- Rear wall, roof and front wall of a motor case on a rotary table, in flood coolant and chips; 300 a year.
- Datum: the case's rear left bottom corner, 6 mm above the machine table. x runs right, y forward, z up.
- A trunnion swings inside about the line y 228, z 144, sweeping 60 mm radius.
- A bearing support stands right of x 152, from y 135 forward.
- The floor sheet is 318 mm deep and fits between rear and front wall. A lid closes the left side, a folded wall the right.
- Cable entry plate on the rear wall: 154 × 112 mm, centred at x 97, z 164, with M5 screws 67 mm to the sides and 47 mm up and down. Its nuts reach 51 mm sideways and 34 mm vertically.
- A valve rail hangs under the roof from M5 screws at x 17, y 84 and 156.
- The valve's exhaust needs an M20 vent.
- The work face is 235 mm above the machine table; keep the roof near that.

Coolant falls on the roof, so I avoid seams along its front and rear edges. One 2.5 mm sheet is folded three times into rear wall, roof, bevel and front wall.

At 230 mm high, the roof lies 6 + 230 = 236 mm above the machine table, 1 mm over the work face. It clears the trunnion's sweep by 23.5 mm. The hood is 192 mm wide at the rear, where the entry plate needs it, and 152 mm from y 130 forward, where the bearing support stands.

The 118 × 78 mm window clears the plate's nuts. Around it are eight 6.4 mm holes for M5 clinch nuts, since a thread in the sheet itself would have only 2.5 / 0.8 = 3 turns. The roof has two 5.5 mm holes for the valve rail, and the front wall one 20.5 mm hole for the vent.

DC01 folds and welds well. Laser and press brake need no special tools, which suits 300 a year. Powder coat follows the welding.

The model, in build123d:

```python
"""Left hood."""

from collections import namedtuple
from build123d import *

Holes = namedtuple("Holes", "plane points d depth kind sink", defaults=("drill", (0, 0)))
PITCH = {3: 0.5, 4: 0.7, 5: 0.8, 6: 1, 8: 1.25, 10: 1.5, 13.16: 1.337, 18: 1.5}
TAP_DRILL = {3: 2.5, 4: 3.3, 5: 4.2, 6: 5, 8: 6.8, 10: 8.5, 13.16: 11.8, 18: 16.5}
DOWN = (Align.CENTER, Align.CENTER, Align.MAX)


def under(z):
    return Plane((0, 0, z), x_dir=(1, 0, 0), z_dir=(0, 0, -1))


def spots(holes, at=Location(), lift=0):
    """Where a screw's head bears in each hole of a pattern."""
    return [at * holes.plane.location * Pos(u, v, lift - holes.sink[1]) for u, v in holes.points]


SHEET = 2.5
BEND_R = 2
FRAME = 5
MID = SHEET / 2
LEFT_W = 192
LEFT_D = 323
LEFT_H = 230
LEFT_STEP = 130
LEFT_NARROW = 152
LEFT_CORNER = 37
RIGHT_W = 204
RIGHT_H = 190
ENTRY = (154, 112)
ENTRY_WINDOW = (118, 78)
GLAND_HOLE = 20.5
LEFT_HOOD = Plane.YZ, [(MID, 0), (MID, LEFT_H - MID), (LEFT_D - MID - LEFT_CORNER, LEFT_H - MID), (LEFT_D - MID, LEFT_H - MID - LEFT_CORNER), (LEFT_D - MID, 0)], LEFT_W
LEFT_ENTRY = Plane((97, 0, 164), x_dir=(1, 0, 0), z_dir=(0, -1, 0))
RIGHT_ENTRY = Plane((0, ENTRY[1] / 2 + 1, ENTRY[0] / 2), x_dir=(0, 0, 1), z_dir=(-1, 0, 0))
RIGHT_LID = Plane((RIGHT_W - RIGHT_H / 2, 0, RIGHT_H / 2), x_dir=(1, 0, 0), z_dir=(0, -1, 0))
ENTRY_SCREWS = [(u, v) for u in (-67, 0, 67) for v in (-47, 0, 47) if u or v]
LEFT_VALVE = Plane((17, 120, LEFT_H - SHEET), x_dir=(0, 1, 0), z_dir=(0, 0, -1))
RIGHT_VALVE = Plane(RIGHT_LID.location * Pos(60, 0) * Rot(0, 0, 85) * Rot(180, 0, 0))
LEFT_VALVE_HOLES, RIGHT_VALVE_HOLES = [Holes(Plane(p.location * under(-SHEET).location), [(-s, 0), (s, 0)], 5.5, SHEET) for p, s in ((LEFT_VALVE, 36), (RIGHT_VALVE, 54))]
LEFT_ENTRY_HOLES, RIGHT_ENTRY_HOLES = [Holes(p, ENTRY_SCREWS, 6.4, SHEET) for p in (LEFT_ENTRY, RIGHT_ENTRY)]  # for clinch nuts M5
LEFT_VENT = Holes(Plane.ZX.offset(LEFT_D), [(24, 60)], GLAND_HOLE, SHEET)


def drill(*patterns):
    for h in patterns:
        with Locations(*spots(h, lift=h.sink[1])):
            Cylinder(h.d / 2, h.depth, align=DOWN, mode=Mode.SUBTRACT)
            if h.kind == "tap":
                Cylinder(TAP_DRILL[h.d] / 2, h.depth + 2 * PITCH[h.d], align=DOWN, mode=Mode.SUBTRACT)
            if h.sink[0]:
                Cylinder(h.sink[0] / 2, h.sink[1], align=DOWN, mode=Mode.SUBTRACT)


def fold(plane, line, length):
    with BuildSketch(plane) as section:
        with BuildLine():
            FilletPolyline(*line, radius=BEND_R + MID)
        trace(line_width=SHEET)
    extrude(section.sketch, length, dir=plane.z_dir)


def window(plane, size, at=(0, 0)):
    with BuildSketch(plane) as opening:
        with Locations(at):
            RectangleRounded(*size, 5)
    extrude(opening.sketch, FRAME, both=True, mode=Mode.SUBTRACT)


def left_notch():
    with Locations((LEFT_NARROW, LEFT_STEP, 0)):
        Box(LEFT_W, LEFT_D, LEFT_H, align=Align.MIN, mode=Mode.SUBTRACT)


with BuildPart() as hood:
    fold(*LEFT_HOOD)
    left_notch()
    window(LEFT_ENTRY, ENTRY_WINDOW)
    drill(LEFT_ENTRY_HOLES, LEFT_VALVE_HOLES, LEFT_VENT)

result = hood.part
```
